Operators plug in and stop a camera dolly at a small panel on its side. Design the plate that carries these fittings.

- It lies on a flat sheet wall over a window of 64 × 78 mm. M3 nuts in the wall stand at ±37 mm both ways from the window's centre. Screw heads must not stand proud.
- Control socket: M15 thread, 20 mm washer in front, nut 17 mm across flats behind.
- Charging socket: M12, 16 mm washer, nut 14 mm.
- Stop button: M19, 22 mm rim, nut 22 mm. It is struck by hand.
- Lamp: 3 mm LED with a 3.8 mm collar, glued in from behind, next to the button.
- All nuts must pass the window, and fingers must reach each plug.
- Indoor use, 20 a year.

A flat plate with holes is a laser job, so I cut it from 3 mm 6061, countersink it and anodise it. At 3 mm the M3 heads sink 1.7 mm and leave 1.3 mm under them.

The fixings lie outside the window, so the plate grows four ears, 85 mm over all. Between the ears it narrows to 68 mm and still covers the window by 1 to 2 mm. Its edge rests on the wall there, which backs it when someone hits the button.

The control socket sits alone at the top, 28 mm above centre. Button and charging socket share the bottom, 42 mm apart, so a plug doesn't block the hand. The button's nut decides how far out it can go: at 19 mm from the middle its corner reaches 31.7 mm, just inside the window's 32. It must stop with a flat down, or it fouls the window. The lamp sits 20 mm above the button.

CAD program (CadQuery, mm):

```python
"""Connector panel."""

import cadquery as cq

CLEARANCE = {3: 3.4, 4: 4.5, 5: 5.5, 6: 6.6, 8: 9}
PANEL_W = 68
PANEL_H = 76
PANEL_T = 3
PANEL_EAR = 37
PANEL_SOCKET, PANEL_CHARGER, PANEL_BUTTON, PANEL_LAMP = (0, 28), (-23, -29), (19, -27), (19, -7)


def halves(half):
    """A whole outline from the half on +x."""
    return half + [(-x, y) for x, y in reversed(half)]


def across(half):
    """A whole outline from the half on +y."""
    return half + [(x, -y) for x, y in reversed(half)]


def quarters(quarter):
    return across(halves(quarter))


def countersunk(body, m, head=2.24):
    """For ISO 10642 screws, or for others whose cone is head times their size."""
    return body.cskHole(CLEARANCE[m], head * m, 90)


ear = PANEL_EAR + 5.5


def at_tip(edge):
    """Whether an upright edge is at the outermost corner of an ear."""
    center = edge.Center()
    return min(abs(center.x), abs(center.y)) > ear - 1


panel = (
    cq.Workplane("XY")
    .polyline(quarters([(PANEL_W / 2, PANEL_EAR - 8), (ear, PANEL_EAR - 3), (ear, ear), (PANEL_EAR - 3, ear), (PANEL_EAR - 7, PANEL_H / 2 + 2)]))
    .close()
    .extrude(PANEL_T)
)
panel = panel.edges("|Z").filter(lambda e: not at_tip(e)).fillet(4)
panel = panel.edges("|Z").filter(at_tip).fillet(5)

panel = countersunk(
    panel.faces(">Z").workplane(origin=(0, 0, 0)).rarray(2 * PANEL_EAR, 2 * PANEL_EAR, 2, 2), 3
)
for at, d in ((PANEL_SOCKET, 15.1), (PANEL_CHARGER, 12.1), (PANEL_BUTTON, 19.2), (PANEL_LAMP, 3.2)):
    panel = panel.faces(">Z").workplane(origin=(0, 0, 0)).pushPoints([at]).hole(d)

result = panel
```
